Please design the vessel for 16 kg of molten lead-free solder, 7.0 kg/L, at up to 400 °C. It is heated and cooled daily for years, and tin-rich solder slowly dissolves most metals.

Datum is the centre of the rim. The vessel hangs from its cover plate by M5 screws at x = ±67, y = -95, 0 and 95. The pump hangs from above: 62 x 214 mm in plan, its lowest screw heads 101 mm below the rim, and it displaces about 0.4 L. The solder's surface should lie about 20 mm below the rim. A 2 kW heating plate, 120 x 210 mm, is screwed to the flat underside with four M5 at (±48, ±80). The housing is 224 x 324 mm inside, and its insulation leaves 150 x 290 mm for the vessel. 40 a year; cost matters.

The solder needs 16 / 7.0 = 2.3 L, and the pump takes up 0.4. A room of 120 x 260 mm at the rim and 110 mm deep holds these 2.7 L up to 20 mm below the rim. At 104 mm deep it would hold about 2.5 L, and the full charge would stand about 6 mm above that line, only 14 mm below the rim. The pump's screw heads are 9 mm off the floor. The underside lies 126 mm below the rim, 6 mm lower than the shallower room would put it, and the heater goes down with it. The designer of the housing and its insulation is asked to lower the floor of the vessel's pocket and the holes for the heater's leads by the same 6 mm.

Grey iron is the choice for cost. Stainless steel is attacked faster, and titanium would be far dearer at this size. Iron dissolves slowly too, so the walls are 14 mm and the floor 16 mm thick. That mass also spreads the plate's heat.

It is sand cast round a hanging core, with 1.5° of draft, 14 mm corners and a 6 mm fillet at the floor. Rim and underside are milled, for the cover and for good contact with the heater. The M5 holes are blind. The six in the rim carry vessel, solder and heater, about 31 kg, or 50 N a screw, which is little for M5. The heater's, with the drill's point, leave about 4 mm of floor below the melt: there it has the least iron to eat through.

The model, in OpenSCAD:

```openscad
/* Solder bath; the centre of its rim is at z = 770. 16 kg of solder stands about 90 deep with the pump in; the solder is not drawn */

$fn = 96;
eps = 0.01;

DRAFT = 1.5;
PITCH = 0.8;  // M5
BATH = [120, 260];
BATH_DEEP = 110;
BATH_WALL = 14;
BATH_FLOOR = 16;
BATH_CORNER = 14;
BATH_RIM_Z = 770;
BATH_FILLET = 6;
HOT_PLATE = [120, 210, 12];

// The four corners of a hole pattern.
function corners(dx, dy) = [for (i = [-1, 1], j = [-1, 1]) [i * dx / 2, j * dy / 2]];

BATH_SCREWS = [for (i = [-1, 1], y = [-95, 0, 95]) [i * (BATH.x + BATH_WALL) / 2, y]];
BATH_UNDER = BATH_RIM_Z - BATH_DEEP - BATH_FLOOR;
HOT_PLATE_HOLES = corners(HOT_PLATE.x - 24, HOT_PLATE.y - 50);
BATH_PLAN = corners(BATH.x - 2 * BATH_CORNER, BATH.y - 2 * BATH_CORNER);

// Tapped holes, down from z = 0; a blind one is drilled three pitches deeper than its thread.
module tap(points, d, depth) {
    for (p = points) translate(p) {
        translate([0, 0, -depth]) cylinder(d = d, h = depth + eps);
        translate([0, 0, -depth - 3 * PITCH]) cylinder(d = d - PITCH, h = depth + 3 * PITCH);
    }
}

// Radius of the room's corners at a height above its floor.
function room_radius(z) = BATH_CORNER - (BATH_DEEP - z) * tan(DRAFT);

module bath_room() {
    fillet_x = room_radius(BATH_FILLET) - BATH_FILLET / cos(DRAFT);
    steps = 24;
    profile = concat(
        [[0, 0]],
        [for (k = [0 : steps])
            let (a = -90 + k * (90 - DRAFT) / steps)
            [fillet_x + BATH_FILLET * cos(a), BATH_FILLET + BATH_FILLET * sin(a)]],
        [[room_radius(BATH_DEEP + eps), BATH_DEEP + eps], [0, BATH_DEEP + eps]]
    );
    translate([0, 0, BATH_RIM_Z - BATH_DEEP])
        hull()
            for (p = BATH_PLAN) translate(p) rotate_extrude() polygon(profile);
}

module bath_body() {
    height = BATH_RIM_Z - BATH_UNDER;
    rim_radius = BATH_CORNER + BATH_WALL;
    difference() {
        translate([0, 0, BATH_UNDER])
            hull()
                for (p = BATH_PLAN)
                    translate(p) cylinder(r1 = rim_radius - height * tan(DRAFT), r2 = rim_radius, h = height);
        bath_room();
    }
}

difference() {
    bath_body();
    translate([0, 0, BATH_RIM_Z]) tap(BATH_SCREWS, 5, 10);
    translate([0, 0, BATH_UNDER]) mirror([0, 0, 1]) tap(HOT_PLATE_HOLES, 5, 8);
}
```
